On our mower the front levers of the deck lift are driven, and a rod on each side passes the motion back to a rear crank. That rod is your part; 1,200 a year.

The lever's and crank's pins are 316 mm apart and stay parallel. On each pin sits a standard M10 clevis, 60 mm from pin to threaded end, whose fork slot is 40 mm deep from the pin. A lock nut 5 mm high goes on each end. Fitters must be able to adjust the length to level the deck.

The rod pulls when the deck rises. If the deck comes down on a stump, it is pushed with up to 1,800 N. It works in the open, among wet grass.

Buckling is the first question. An 11.1 mm round bar over 316 mm between pins holds π² × 210,000 × 748 / 316² = 15,500 N, over eight times the 1,800 N push. Bright S235 bar is therefore enough.

The rod is 232 mm long, so each end stops 2 mm short of its clevis's fork slot and has 18 mm of thread engaged. The M10 thread is 30 mm long. After the clevis and the 5 mm lock nut, 7 mm remains for adjustment.

The bar is thicker than the thread, so each end is first turned down to 10 mm, with a short taper up to the full diameter. At the thread, with a stress area of 58 mm², the stress is 31 MPa. Zinc plating protects the threads, which paint would clog.

The model, in FreeCAD:

```python
"""Tie rod."""

import FreeCAD as App
import Part
from FreeCAD import Vector

PIVOT_Y = -296
CRANK_Y = 20
CLEVIS_SLOT = 40
TIE_ROD_D, TIE_ROD_THREAD, TIE_ROD_L = 11.112, 30, CRANK_Y - PIVOT_Y - 2 * (CLEVIS_SLOT + 2)


def turned(profile):
    """A profile of (radius, z) corners, revolved about Z."""
    points = [Vector(x, 0, z) for x, z in profile]
    face = Part.Face(Part.makePolygon(points + points[:1]))
    return face.revolve(Vector(0, 0, 0), Vector(0, 0, 1), 360)


d = TIE_ROD_D
half = TIE_ROD_L / 2
thread = 10
thread_l = TIE_ROD_THREAD

r, end = d / 2, thread / 2
neck = [(r, half - thread_l - 4), (end, half - thread_l - 3)] if d > thread else [(r, half - thread_l), (end, half - thread_l)]
upper = [*neck, (end, half - 1), (end - 1, half), (0, half)]
rod = turned([(x, -z) for x, z in upper[::-1]] + upper)

result = rod
Part.show(result)
```
